- Closes an electronics box inside a buoy's hull against damp and dripping water. It is opened now and then for service.
- Datum: the middle of the box's top rim.
- The rim is 190 × 110 mm outside with 8 mm corners, and its flat land is 6 mm wide. At each corner the land widens to a pad that reaches 15.5 mm in from both sides, its inner corner rounded to 5 mm.
- Threaded M4 inserts, 6 mm deep, lie flush in the rim at the corners of a 174 × 94 mm rectangle.
- A loose foam gasket, 4 mm thick, covers the land and has 7.6 mm holes round the inserts. It seals best when pressed to 2.7 mm, however hard the screws are tightened.
- Annual need: 20.

The gasket's thickness has to come out right whatever the torque, so the cover carries its own stops. Four 7 mm bosses reach 2.7 mm below its edge, through the gasket's holes, and land on the box. The screws clamp these bosses, and the foam is squeezed by a third. The stops don't stand every torque, though: each bears on a ring of only 22.6 mm², and printed PA12 yields at about 45 MPa, so a stop crushes at 1 kN, which an M4 screw reaches near 0.8 N·m. So the cover as drawn misses the need, and metal must carry the clamping. Each stop must become a knurled stainless sleeve, 7 mm outside, 4.5 mm inside and 14.7 mm long, melted into the cover from the counterbore's floor down, and the box's inserts need flush 7 mm heads for it to land on. An M4 screw of A4-70 yields at about 4 kN, which loads the sleeve to 177 MPa, and stainless 316 stands 205 MPa. Until then the screws must be set with a torque driver at 0.5 N·m, which loads the stops to 28 MPa.

Screws 174 mm apart would let a flat plate bow and leak between them. The cover is therefore a shallow tray, 18 mm deep with 3 mm skin, whose sides keep the edge straight. The edge widens to 6 mm to match the land.

The screw heads sit in counterbores 6 mm deep. That leaves 12 mm under the head, so an M4 × 20 screw crosses the 2.7 mm gap and gets 5.3 mm into the insert.

Printed PA12 makes stops, counterbores and hollow in one piece without a mould, which suits 20 a year.

The model, in build123d:

```python
"""Box cover. z = 0 is its edge, which lies 2.7 mm above the box's rim."""

from build123d import *

HANG = (Align.CENTER, Align.CENTER, Align.MAX)
CLEAR = {3: 3.4, 4: 4.5, 5: 5.5, 6: 6.6, 8: 9, 12: 13}  # clearance holes
BOX_L = 190
BOX_W = 110
BOX_R = 8
BOX_WALL = 3
BOX_RIM = 6
COVER_H = 18
BOX_SCREWS = (174, 94)
BOX_GAP = 2.7
BOX_CORNER = 15.5
COVER_SINK = 6
COVER_STOP_D = 7


def corners(length, width):
    return [(x * length / 2, y * width / 2) for x in (-1, 1) for y in (-1, 1)]


def box_room(inset):
    """The plan of the room inside a wall that is `inset` thick, with a pad left at each cover screw."""
    with BuildSketch() as room:
        Rectangle(BOX_L - 2 * inset, BOX_W - 2 * inset)
        with Locations(*corners(BOX_L, BOX_W)):
            RectangleRounded(2 * BOX_CORNER, 2 * BOX_CORNER, 5, mode=Mode.SUBTRACT)
    return room.sketch


room, mouth = Pos(0, 0, BOX_WALL) * box_room(BOX_WALL), box_room(BOX_RIM)
with BuildPart() as cover:
    with BuildSketch():
        RectangleRounded(BOX_L, BOX_W, BOX_R)
    extrude(amount=COVER_H)
    fillet(cover.edges().group_by(Axis.Z)[-1], 3)
    extrude(mouth, amount=BOX_WALL, mode=Mode.SUBTRACT)
    extrude(room, amount=COVER_H - 2 * BOX_WALL, mode=Mode.SUBTRACT)
    with Locations(*corners(*BOX_SCREWS)):  # the screws clamp these stops, which set the gasket's squeeze
        Cylinder(COVER_STOP_D / 2, BOX_GAP, align=HANG)
    with Locations(*((x, y, COVER_H) for x, y in corners(*BOX_SCREWS))):
        CounterBoreHole(CLEAR[4] / 2, 4, COVER_SINK)

result = cover.part
```
